- Seats a ball bearing in the wall of an oil-filled chain case, where a roller's shaft enters. The chain's pull passes through it into that wall.
- Datum: the wall's outer face; plus is into the case.
- Wall: 2.5 mm thick, with a 90.3 mm hole and six 6.6 mm holes on a 104 mm circle, for M6 screws driven from inside.
- Bearing: 80 mm outside, 16 mm wide, from −7 to +9 mm. Its outer ring is to be pressed in.
- A sprocket's hub, 80 mm in diameter, begins at +12 mm.
- Outside, the shaft is 60 mm thick and carries a rubber seal whose lip runs on a flat face, out to 73 mm in diameter.
- Radial load up to 10.7 kN; other bearings take the thrust.
- Gear oil inside, wet sludge outside. 40 a year.

The thin wall can carry the pull only in its own plane, so the bearing should straddle it. I turn the housing from a stainless 316 billet: a 90 mm body through the wall's hole, with a 118 × 7 mm flange against the outer face. Should the screws slip, the body bears on the hole's edge: 10.7 kN / (90 × 2.5) = 48 MPa.

The seat is 79.98 mm, a light press, with 5 mm of wall round it. It ends flush with the bearing at +9 mm, clear of the sprocket's hub. A 4 mm shoulder stops the bearing on the outside.

The shoulder's 65 mm hole clears the shaft by 2.5 mm all round. Its outer face is the seal's track, flat well past the lip's 73 mm. The M6 threads are in the flange, so that no nuts stand in the sludge; sealant goes between flange and wall. The threaded holes run right through the flange, so the screws go in with thread locker, which also keeps oil from creeping out along them.

CAD program (CadQuery, mm):

```python
"""Bearing housing. z = 0 lies on the wall's outer face, with sealant between, and plus is into the case. The shaft's other bearings are locked to it last, so that this one takes no thrust."""

import cadquery as cq

BEARING_PRESS = 0.02  # N7 seats for the outer rings
COLLAR_D = 60
CASE_BEARING, CASE_BEARING_Z = (50, 80, 16), -7  # ball bearing 6010 beside the sprocket, astride the wall
HOUSING_D, HOUSING_FLANGE, HOUSING_T, HOUSING_PCD, HOUSING_WALL = 90, 118, 7, 104, 4
SEAL_ROOM = 5

HOUSING_END = CASE_BEARING_Z - HOUSING_WALL

_, outside, width = CASE_BEARING
seat, mouth, hole = outside - BEARING_PRESS, CASE_BEARING_Z + width, COLLAR_D + SEAL_ROOM

flange = (
    cq.Workplane("XY")
    .circle(HOUSING_FLANGE / 2)
    .extrude(-HOUSING_T)
    .faces("<Z")
    .edges()
    .chamfer(1)
)

housing = (
    cq.Workplane("XY", origin=(0, 0, HOUSING_END))
    .circle(HOUSING_D / 2)
    .extrude(mouth - HOUSING_END)
    .faces("<Z or >Z")
    .edges()
    .chamfer(1)
    .union(flange)
    .faces(">Z")
    .workplane(origin=(0, 0, mouth))
    .cboreHole(hole, seat, width)
)
housing = housing.faces(">Z").edges(cq.selectors.RadiusNthSelector(0)).chamfer(0.5)
housing = housing.faces("<Z").edges(cq.selectors.RadiusNthSelector(0)).chamfer(0.5)
housing = (
    housing.faces(">Z")
    .workplane(origin=(0, 0, mouth))
    .polarArray(HOUSING_PCD / 2, 0, 360, 6)
    .hole(6)
)

result = housing
```
